A sprayer's mast folds through 90° on a horizontal pin, and two of these bearings, 120 a year, carry it. The pin is stainless steel, 19.95 mm across. It runs through a steel barrel on the mast, 70 mm long, 36 mm across and bored to 25 mm. The fixed cheeks that hold the pin have inner faces 75 mm apart, with the barrel in the middle. The bearing must stay in the barrel, and must keep the barrel from rubbing on the cheeks with about 0.4 mm of play at each side. At the end of its travel the actuator can push the mast with 10 kN against a stop beside the pin, which loads the pin with about 20 kN, shared by both bearings. The mast moves slowly, a few times a day, in chemical mist, and nobody will grease it.

With slow, rare movement and no grease, a plastic bush is the simplest bearing. Acetal runs dry on stainless steel and doesn't rust in the mist. At 120 a year I turn it from bar.

Each bush takes 10 kN. At 22 mm long on a 20 mm pin that is 23 MPa, against a yield of about 65 MPa. Two such bushes leave 26 mm free in the barrel's middle.

The outside is 25.1 mm, so it goes into the 25 mm bore with 0.1 mm of interference and stays there. Pressing closes the bush by about as much. I therefore bore it to 20.2 mm, which leaves roughly 0.15 mm of play on the pin's diameter.

Between barrel and cheek there are 2.5 mm. A flange 2.1 mm thick and 34 mm across fills them but for 0.4 mm, and keeps steel off steel. The far end has a 0.8 mm lead-in for pressing.

The model, in build123d:

```python
"""Fold bush."""

from build123d import *

Z = Vector(0, 0, 1)
BUSH_D = 25
END_PLAY = 0.4  # at each side of what turns between welded plates
LOWER = 75
UPPER = 70
FOLD_PIN = 20


def outline(corners, plane=Plane.XY):
    """A sketch through corners (u, v) or (u, v, radius)."""
    with BuildSketch(plane) as sketch:
        Polygon(*[c[:2] for c in corners], align=None)
        for u, v, radius in [c for c in corners if len(c) > 2]:
            fillet(sketch.vertices().sort_by_distance((u, v, 0))[0], radius)
    return sketch.sketch


def turned(profile, at=(0, 0, 0), way=Z, mode=Mode.ADD):
    """Revolves a profile of (diameter, distance along way)."""
    axis = Plane(origin=at, z_dir=way)
    half = outline([(p[0] / 2, *p[1:]) for p in profile], Plane(origin=at, x_dir=axis.x_dir, z_dir=-axis.y_dir))
    revolve(half, Axis(at, way), mode=mode)


def flanged(d, bore, length, flange, thick):
    """The profile of a bush or pin: its flange under z = 0, a lead-in at its far end."""
    inside = [(bore + 1, length), (bore, length - 0.5), (bore, 0.5 - thick), (bore + 1, -thick)] if bore else [(0, length), (0, -thick)]
    return [(flange - 1, -thick), (flange, 0.5 - thick), (flange, 0), (d, 0), (d, length - 0.8), (d - 1.6, length), *inside]


FOLD_BUSH = flanged(BUSH_D + 0.1, FOLD_PIN + 0.2, 22, 34, (LOWER - UPPER) / 2 - END_PLAY)
profile = FOLD_BUSH

with BuildPart() as part:
    turned(profile)

result = part.part
```
